A rocking pallet brakes the escape wheel of a clockwork toy. Design the shaft it rocks on. Positions are along that shaft from the middle of the frame.

- Bearings: plain 1.6 mm holes in two steel plates, 0.5 mm thick, with inner faces at -6.7 and +6.7 mm.
- The pallet is steel, 1 mm thick, with a 2.25 mm bore. Its place is from 5.05 to 6.05 mm, midway across the escape wheel's teeth, which reach from 4.8 to 6.3 mm and float 0.15 mm either way with their wheel. End play may not carry it beyond their width, and it may not slip round or along the shaft.
- Motion: up to 13 degrees each way, as often as 64 times a second. The wheel pushes with about 0.5 N.
- Between -0.5 and 2.3 mm, the teeth of a large gear pass 2.26 mm from the shaft's axis.
- The shaft must turn freely, with little end play.
- Oiled once, indoors.
- 50,000 needed each year.

With only 0.5 N on it, strength does not set this shaft. Free pivots and a sure place for the pallet do. It is headed from 2.1 mm C10C wire, which forms all the steps without turning.

Both pivots are 1.54 mm, with 0.06 mm of play in their holes, and reach 0.5 mm beyond the plates. A shoulder behind each leaves 0.15 mm of float at either side. That lets the pallet wander between 4.90 and 6.20 mm. The wheel floats as far, so its teeth may start at 4.95 mm or end at 6.15 mm, and the pallet can overhang them by 0.05 mm. This misses the brief, though 0.95 mm of the pallet still meets the teeth. The teeth must become 0.1 mm wider at either side, from 4.7 to 6.4 mm, which leaves 0.05 mm to spare.

The pallet comes on from the long end. It slides over the 2.1 mm spindle and presses onto a knurled seat of 2.3 mm, 0.05 mm tight, until it meets a collar at 6.05 mm. The collar fixes its place opposite the escape wheel without a gauge. It is 3.4 mm across, and its outer face is also the shoulder that runs against the near plate. The spindle clears the passing gear by more than 1 mm.

The part in CadQuery (millimetres):

```python
"""Pallet pin. The pallet is pressed on a knurl, up to the collar that bears on the plate at +6.7 mm."""

import cadquery as cq

STEEL = 0.5
PIVOT_PLAY = 0.06
LEAD_IN = 0.2
FRAME_X = 6.7
END_FLOAT = 0.15
PIVOT_OUT = 0.5
PIVOT_HOLE = 1.6
SPINDLE_D = 2.1
STAR_X = 4.8
STAR_W = 1.5
PALLET_T = 1.0
PALLET_SEAT_D, PALLET_COLLAR_D = 2.3, 3.4
SHOULDER_X = FRAME_X - END_FLOAT
PIVOT_X = FRAME_X + STEEL + PIVOT_OUT
PALLET_X = STAR_X + (STAR_W - PALLET_T) / 2
PIVOT_D = PIVOT_HOLE - PIVOT_PLAY


def stepped(*steps):
    """Profile of a shaft from steps (diameter, from, to), with lead-in chamfers at both ends."""
    points = [(d / 2, z) for d, *ends in steps for z in ends]
    (r0, z0), (r1, z1) = points[0], points[-1]
    return [(0, z0), (r0 - LEAD_IN, z0), (r0, z0 + LEAD_IN), *points[1:-1], (r1, z1 - LEAD_IN), (r1 - LEAD_IN, z1), (0, z1)]


def pallet_pin_profile():
    collar = PALLET_X + PALLET_T
    return stepped(
        (PIVOT_D, -PIVOT_X, -SHOULDER_X),
        (SPINDLE_D, -SHOULDER_X, STAR_X),
        (PALLET_SEAT_D, STAR_X, collar),
        (PALLET_COLLAR_D, collar, SHOULDER_X),
        (PIVOT_D, SHOULDER_X, PIVOT_X),
    )


profile = pallet_pin_profile()

result = cq.Workplane("XZ").polyline(profile).close().revolve(360, (0, 0), (0, 1))
```
